Our robot has round black caps at its ears and hips, and marketing wants each framed by a bright orange line. That makes four rings a robot, 4,000 a year.

Each cap has a flat flange, 43.9 across, and in its middle a round face that rises 2.0 above the flange. The face is 38.4 across at its foot and narrows slightly upward, to 38.2 at 1.2 above the flange; from there it slopes in to a flat top 34.5 across. The orange piece lies on the flange, round the face. It should cover the flange, and must not stand above the face, which takes the knocks when the robot falls on its side. No load, indoor use, and people touch it.

A separate ring in orange PC-ABS gives a sharp colour edge with no masking and no two-colour mould. The colour goes right through, so a scratch doesn't show black.

The bore is 38.5: 0.05 a side round the cap's face, so the ring centres itself while the adhesive sets. At 2.7 wide it ends flush with the flange.

I make it 1.5 high. The face then stands 0.5 above it and meets a flat floor first, if the cap lands nearly square. The ring's top edge lies 4.1 outside the face's flat top, so beyond about 7° of tilt (0.5 in 4.1) the ring takes the knock, and can be scuffed or come loose. The outer edge is bevelled by about half a millimetre, for fingers and for the look. Bore and rim lean by 0.1, and the whole ring leaves a two-plate mould without a slide.

The part in build123d (millimetres):

```python
"""Large trim ring."""

from collections import namedtuple
from build123d import *

HIP_REACH, HIP_DROP = 38, 26  # hip roll axis from the output face of the hip pitch module
YAW_AHEAD, YAW_DROP = 12, 48.5
GAP = 0.5  # between links that turn on each other
Module = namedtuple("Module", "name size od bore race width collar thick face out_pcd out_m pin_pcd pin hold_m hold_l mount_pcd mount_m dowel stator air stack gear tie_pcd tie_m covers gears motor_rated motor_peak speed")
Gears = namedtuple("Gears", "sun ring first second first_face second_face")  # teeth, the same in both stages; then each stage's module and face width
LARGE = Module("Large", "Large", 76, 30, 55, 10, 50, 7, 4.5, 40, 5, 20, 5, 4, 16, 66, 4, 4, 64, 44, 10, 13, 70, 3, (6, 0), Gears(16, 64, 0.6, 0.75, 3.2, 5.5), 0.87, 2.6, 720)
MEDIUM = Module("Medium", "Medium", 56, 25, 41, 8, 37, 6, 4.5, 30, 4, 16, 4, 3, 16, 49, 3, 3, 43, 27, 10, 13, 49, 3, (2, 20), Gears(12, 60, 0.5, 0.6, 2.7, 6.1), 0.3, 0.9, 1030)
LONG = MEDIUM._replace(name="Long", stack=15, motor_rated=0.45, motor_peak=1.35, speed=740)  # hip roll, which carries the body on one leg
Block = namedtuple("Block", "pitch roll reach drop back disc_d disc_t ring_d x0 x1 hollows")
HIP_BLOCK = Block(LARGE, LONG, HIP_REACH, HIP_DROP, 0, 58, 6, 63, -7.5, 7, ())
Yoke = namedtuple("Yoke", "module x cheek hub ahead drop base base_d well face rows")
HIP_YOKE = Yoke(MEDIUM, HIP_BLOCK.x1 + GAP, 10, 20, YAW_AHEAD, YAW_DROP, 11, 70, 38.5, 37, ((-27, 27, 34.5, 3.5), (10, 27.5, 35.5, 3.2), (28, 31, 36.5, 2.5), (48, 35, 39, 2.1)))
RING_W, RING_T = 2.7, 1.5  # the orange rings


def turned(profile, plane=Plane.XY):
    """The solid of a closed (radius, height) profile about the plane's normal."""
    rim = Wire.make_polygon([(r, 0, z) for r, z in profile])
    return Solid.revolve(Face(rim), 360, Axis.Z).moved(plane.location)


def ring_profile(bore):
    return [(bore / 2, 0), (bore / 2 + RING_W, 0), (bore / 2 + RING_W - 0.1, RING_T - 0.5), (bore / 2 + RING_W - 0.6, RING_T), (bore / 2 + 0.1, RING_T)]


bore = HIP_YOKE.well

with BuildPart() as ring:
    add(turned(ring_profile(bore)))

result = ring.part
```
